In the toggle of a pneumatic clamp, this pin joins a bushed lever, 20 mm thick, to a pair of links, each 6 mm thick, with 0.6 mm of play on either side of the lever. All holes are 8 mm. With the clamp shut, the lever pulls or pushes at the pin with about 2.5 kN, shared by both links. The pin goes in from one side and must come out again for service; beyond each link there are 17 mm of free room up to the clamp's side plates, and the front plate is taken off before a pin goes in or out. Three are used in each clamp, 60 a year.

Bending decides the material. Half the load, 1.25 kN, acts in each link about 8.6 mm from the centre of the lever's half, which gives 10.8 N m. On a pin of 7.97 mm that is 10,800 / 49.7 = 217 MPa. Mild steel would be at its limit, so the pin is 42CrMo4. Shear is only about 25 MPa.

The stack measures 20 + 2 × (6 + 0.6) = 33.2 mm. A head of 12 mm diameter and 2 mm thickness stops the pin on one side. On the other, a groove of 6 mm diameter takes a spring clip that pushes on by hand, and it lies 0.15 mm outside the link, so the links can't spread far. The groove is beyond the loaded length and doesn't weaken it.

Head, shank and groove are turned in one go.

CAD program (CadQuery, mm):

```python
"""Link pin."""

import cadquery as cq

LINK_PIN_D = 8
LINK_T = 6
SIDE_PLAY = 0.6  # on each side of a jaw, whose plate comes up to 0.8 over its size
JAW_T = 20
LINK_SPAN = JAW_T + 2 * (LINK_T + SIDE_PLAY)

SHANK_D, SHANK_L = LINK_PIN_D - 0.03, LINK_SPAN + 3.4
HEAD_D, HEAD_T = 12, 2
GROOVE_D, GROOVE_Z, GROOVE_W = 6, 2.5, 0.75
CHAMFER = 0.4

shank = cq.Workplane("XY").circle(SHANK_D / 2).extrude(SHANK_L).faces("<Z").edges().chamfer(CHAMFER)

head = (
    cq.Workplane("XY", origin=(0, 0, SHANK_L))
    .circle(HEAD_D / 2)
    .extrude(HEAD_T)
    .edges("%CIRCLE")
    .chamfer(CHAMFER)
)

groove = (
    cq.Workplane("XY", origin=(0, 0, GROOVE_Z))
    .circle(HEAD_D / 2)
    .circle(GROOVE_D / 2)
    .extrude(GROOVE_W)
)

result = shank.union(head).cut(groove)
```
